When a pipette's lower part is taken out for rinsing, its spring would throw the piston out of the barrel. This retainer holds it in, yet must come off by hand. Heights are from the barrel's rim.

- Barrel: bore 9 mm at the rim, 8.9 mm at -4.5 mm. Two opposite eyes through its wall, 3.5 mm wide, run from -4.8 to -3 mm.
- Piston head: 8.2 mm across, top at -5.5 mm in use; pushes up with 3.2 N once the part is out.
- A 4 mm rod comes down through the middle to reach the head.
- Around it in use: a plate with an 8.7 mm hole up to +1.5 mm, then a spring 8.4 mm inside.
- A fixed roof at +13.5 mm; barrel and retainer rise 2 mm toward it.
- Fingers only, no tools.
- Grease, water, 121 °C steam.
- 20,000 a year.

Fingers can reach only what stands above the rim, so the retainer is a tall cage: four legs joined by a ring at the top. Its top is at +11 mm, which leaves 0.5 mm under the roof after the 2 mm rise.

Two legs carry pins that snap into the eyes. The pins are sloped below, to ride in over the rim, and flat on top, where they take the piston's 3.2 N. They catch by about 0.6 mm. The legs are 12.5 mm long from ring to pin and roughly 1 mm thick, so a pinch above the rim bends them in far enough to free them.

The feet end at -4.5 mm, 1 mm above the head in use, and overlap its edge to stop it. The top ring's 4.6 mm hole clears the rod by 0.3 mm a side. Outside, the legs lean inward and stay within the 8.4 mm spring.

It is moulded in PEI, which keeps its spring after steaming.

CAD program (build123d, mm):

```python
"""Piston mount."""

from build123d import *

DRAFT = 0.6
Z_PIN = 121
Z_SEAT = 124
Z_MOUNT = 135
BARREL_BORE_R = 4.5
PIN_W = 3.2
PIN_H = 1.5


def profile(*points, rounds=()):
    """A half section (radius, height) to revolve; rounds are (index of a point, radius)."""
    with BuildSketch(Plane.XZ) as section:
        Polygon(*points, align=None)
        for k, radius in rounds:
            fillet(section.vertices().sort_by_distance((*points[k], 0))[0], radius)
    return section.sketch


def turned(*points, x=0):
    """That half section, turned about an upright axis at x."""
    with BuildPart() as body:
        revolve(profile(*points), Axis.Z)
    return Pos(X=x) * body.part


def pair(width, *points):
    """Two opposite strips, on +X and -X, of a turned section."""
    with BuildPart() as strips:
        revolve(profile(*points), Axis.Z)
        Box(50, width, 500, mode=Mode.INTERSECT)
    return strips.part


def mount_skin():
    foot, top, r = Z_PIN - PIN_H - Z_SEAT, Z_MOUNT - Z_SEAT, BARREL_BORE_R - 0.12
    return turned((0, foot), (r, foot), (r - 0.18, 0), (3.6, top - 1.5), (0, top - 1.5))


pin, top, r = Z_PIN - Z_SEAT, Z_MOUNT - Z_SEAT, BARREL_BORE_R
foot, roof = pin - PIN_H, top - 1.5
with BuildPart() as mount:
    add(mount_skin())
    add(pair(PIN_W + 1, (0, foot), (r - 0.1, foot), (r + 0.55, pin - 0.5), (r + 0.55, pin), (0, pin)))
    with BuildSketch(Plane.XY.offset(foot)):
        Rectangle(12, PIN_W)
        Rectangle(PIN_W - 0.8, 12)
    extrude(amount=roof - foot, taper=-DRAFT, mode=Mode.INTERSECT)
    revolve(profile((0, foot), (3.35, foot), (3.2, 0), (2.5, roof), (0, roof)), Axis.Z, mode=Mode.SUBTRACT)
    revolve(profile((2.3, roof), (3.6, roof), (3.45, top), (2.7, top), (2.32, top - 0.6)), Axis.Z)

result = mount.part
```
